An arm of a toy robot hangs on this shaft, which swings it and lets it slip when forced. The same part serves both shoulders: 200,000 a year.

Distances run outward along the shaft's axis from the trunk's centre.
- Bearings, both split front and back: a rib from 29.8 to 31.2 with an 11.3 mm bore, and the trunk's side, 14.3 bore, ending at 54.
- A sliding crank brings 18 face teeth, 17 mm across, 0.9 deep, with 30° flanks, meshing at 26.6, with gaps straight to front and back while the arm hangs. Its bore is 5.3. A spring behind it rests on a 10 mm washer at 7.5, held by a 2.6 mm screw.
- Flat ties run from the rib to the side, 7.75 above and 17.5 below the axis. The arm must stop at ±110°.
- The arm pivots on a fore-and-aft journal, 8.85 across, at 75, with 8 mm between its shoulder and a 9 × 2 friction ring. The shaft enters the arm through a slot 7.7 mm wide, whose ends stop the arm on a neck 12 mm high, at 0 and 20° of outward swing.

20 N at the hand bend the shaft with 3.3 N m where it leaves the trunk, or twist it with 3 N m at the stop.

The shaft must turn in plastic bearings without wearing, so it is acetal. It is injection moulded, parted along its axis, with one slide for the teeth, the spigot and the screw's pilot hole.

From the inside come a 5 mm spigot for crank and spring, the toothed disc, an 11 mm neck in the rib and a 14 mm body in the trunk's side. The disc and the step to 14 mm hold it endwise on the rib.

Outside, the neck is solid, 12 mm high and 7.2 thick. Its modulus is 173 mm³, so 3.3 N m load it with 19 MPa, under a third of yield. It ends in an eye with a 9.2 mm bore.

A 3 mm lug hangs 16 mm below the axis. Its flanks lean by 20°, so at 110° one of them lies flat on the upper tie. The twist at this stop is why the neck is solid. Cored to a 2 mm web, it would be an open section with a torsion constant of 120 mm⁴, and 3 N m would load its 3.1 mm flanges with 78 MPa in shear, twice acetal's yield of about 37 MPa; the stiff ends would relieve this only in part. For the same reason the pockets inside the trunk leave a web of 7.2 mm. So at least 12 × 7.2 mm run from lug to eye, and the twist loads them with 20 MPa. So thick, the part needs a wide gate and a long hold against voids. The twist at this stop still needs a test.

CAD program (CadQuery, mm):

```python
"""Shoulder shaft. It lies along x as in the right shoulder. Its clutch disc and its step bear on the two faces of the rib."""

import math
import cadquery as cq

SHOULDER_X = 75  # the axis of the arm's journal
DRAFT = 0.6
SCREW = 2.6
PILOT = 0.82  # of the screw's diameter
SPREAD_RING = 9
TRUNK_SIDE = 54
SHAFT_D, SHAFT_NECK = 14, 12  # the shoulder shaft in the trunk's side, and the height of its neck in the arm
SADDLE, SADDLE_X, SADDLE_T = 11, 29.8, 1.4  # its inner bearing; two ties box this rib in against the trunk's side
ARM_LIFT = 110  # either way; then a lug on the shaft meets the upper tie
LUG_X, LUG_T, LUG_ROOT, LUG_REACH = 38, 3, 7.6, 16
CLUTCH_D, CLUTCH_X, CLUTCH_TEETH, CLUTCH_DEPTH = 17, 26.6, 18, 0.9  # flanks of 30 degrees; it slips at 0.15 to 0.3 N m
SPIGOT, SPIGOT_END = 5, 7.5  # the crank's hub slides on it
EYE_D, EYE_T = 15, 8

LEVEL = cq.Plane.named("XY")
SIDE = cq.Plane.named("YZ")  # square to the shaft; its levels count outward
EYE = cq.Plane.named("XZ", origin=(SHOULDER_X, 0, 0))


def turned(plane, *steps):
    """A round body about the plane's normal through its origin: (diameter, level) from one end to the other."""
    profile = [(0, steps[0][1]), *((d / 2, level) for d, level in steps), (0, steps[-1][1])]
    body = (
        cq.Workplane("XZ")
        .polyline(profile)
        .close()
        .revolve(360, (0, 0), (0, 1))
        .rotate((0, 0, 0), (0, 0, 1), 37)
    )
    return cq.Workplane(obj=body.val().moved(cq.Location(plane)))


def pilot(plane, mouth, end, screw=SCREW):
    """The hole in which a screw forms its thread, with a lead-in; it narrows by its draft."""
    way, narrow = math.copysign(1, end - mouth), 2 * abs(end - mouth) * math.tan(math.radians(DRAFT))
    return turned(plane, (screw + 0.2, mouth), (PILOT * screw, mouth + way * 0.4), (PILOT * screw - narrow, end))


def polar(radius, angle):
    return radius * math.cos(math.radians(angle)), radius * math.sin(math.radians(angle))


def face_teeth():
    """A disc with V teeth that run to its middle, facing +z about z = 0; two of them mesh."""
    count, reach = 2 * CLUTCH_TEETH, CLUTCH_D / 2 + 0.5
    crown = [(*polar(reach, 360 * k / count), CLUTCH_DEPTH / 2 * (-1) ** k - 0.02) for k in range(count)]
    foot = [(x, y, -3) for x, y, _ in crown]
    outlines = [foot]
    for k in range(count):
        outlines.append([(0, 0, -0.02), crown[k - 1], crown[k]])
        outlines.append([crown[k - 1], foot[k - 1], foot[k], crown[k]])
    faces = [cq.Face.makeFromWires(cq.Wire.makePolygon(corners, close=True)) for corners in outlines]
    teeth = cq.Solid.makeSolid(cq.Shell.makeShell(faces))
    return cq.Workplane(obj=teeth).intersect(
        turned(LEVEL, (CLUTCH_D - 6, -3), (CLUTCH_D, -2.8), (CLUTCH_D - 0.1, 1))
    )


def shaft_pockets():
    """They leave a web as thick as the solid neck, for the twist at the stop, and a solid disc in the outer bearing."""
    spans = [(SADDLE_X, SADDLE_X + 4, 2.1), (SADDLE_X + 3, TRUNK_SIDE - 2.5, 3.5)]
    return [
        cq.Workplane("XZ", origin=((a + b) / 2, 10, 0))
        .rect(b - a, 2 * half)
        .extrude(10 - (EYE_T / 2 - 0.4), taper=1)
        for a, b, half in spans
    ]


def stop_lug():
    """It hangs with the arm; at the end of the lift one of its flanks lies flat on a tie."""
    lean = ARM_LIFT - 90
    root = polar(LUG_ROOT, -lean)
    half = [
        (root[0] - 1.5, 0),
        root,
        (root[0] - (LUG_REACH + root[1]) * math.tan(math.radians(lean)), -LUG_REACH),
    ]
    outline = half + [(-u, v) for u, v in reversed(half)]
    growth = 2 * 8 * math.tan(math.radians(DRAFT))
    drafted = (
        cq.Workplane("XZ", origin=(LUG_X, 0, -10))
        .rect(LUG_T - 0.2 + growth, 20 + growth)
        .extrude(8, taper=DRAFT)
        .mirror("XZ", union=True)
    )
    return (
        cq.Workplane("YZ", origin=(LUG_X - LUG_T / 2, 0, 0))
        .polyline(outline)
        .close()
        .extrude(LUG_T)
        .intersect(drafted)
    )


neck, step = EYE_T / 2, SADDLE_X + SADDLE_T + 0.25

clutch_plane = cq.Plane(origin=(CLUTCH_X, 0, 0), xDir=(0, 1, 0), normal=(-1, 0, 0))
clutch = cq.Workplane(obj=face_teeth().val().moved(cq.Location(clutch_plane)))

journal = turned(
    SIDE,
    (SPIGOT - 0.8, SPIGOT_END),
    (SPIGOT, SPIGOT_END + 0.4),
    (SPIGOT + 0.1, CLUTCH_X + 1),
    (SADDLE, CLUTCH_X + 2),
    (SADDLE, step),
    (SHAFT_D, step + 0.05),
    (SHAFT_D, TRUNK_SIDE - 0.3),
    (SHAFT_D - 4, TRUNK_SIDE - 0.1),
)

neck_start, neck_end = TRUNK_SIDE - 1, SHOULDER_X - 3.5
arm_neck = (
    cq.Workplane("XZ", origin=((neck_start + neck_end) / 2, 0, 0))
    .rect(neck_end - neck_start, SHAFT_NECK)
    .extrude(neck - 0.4, taper=1)
    .mirror("XZ", union=True)
)

eye = turned(EYE, (EYE_D - 0.2, -neck), (EYE_D, 0), (EYE_D - 0.2, neck))
eye_hole = turned(
    EYE,
    (SPREAD_RING + 0.8, -neck),
    (SPREAD_RING + 0.3, 0.3 - neck),
    (SPREAD_RING + 0.2, 0),
    (SPREAD_RING + 0.3, neck - 0.3),
    (SPREAD_RING + 0.8, neck),
)

shaft = clutch.union(journal).union(stop_lug()).union(arm_neck).union(eye).cut(eye_hole)
for pocket in shaft_pockets():
    shaft = shaft.cut(pocket).cut(pocket.mirror("XZ"))
shaft = shaft.cut(pilot(SIDE, SPIGOT_END, CLUTCH_X - 1))

result = shaft
```
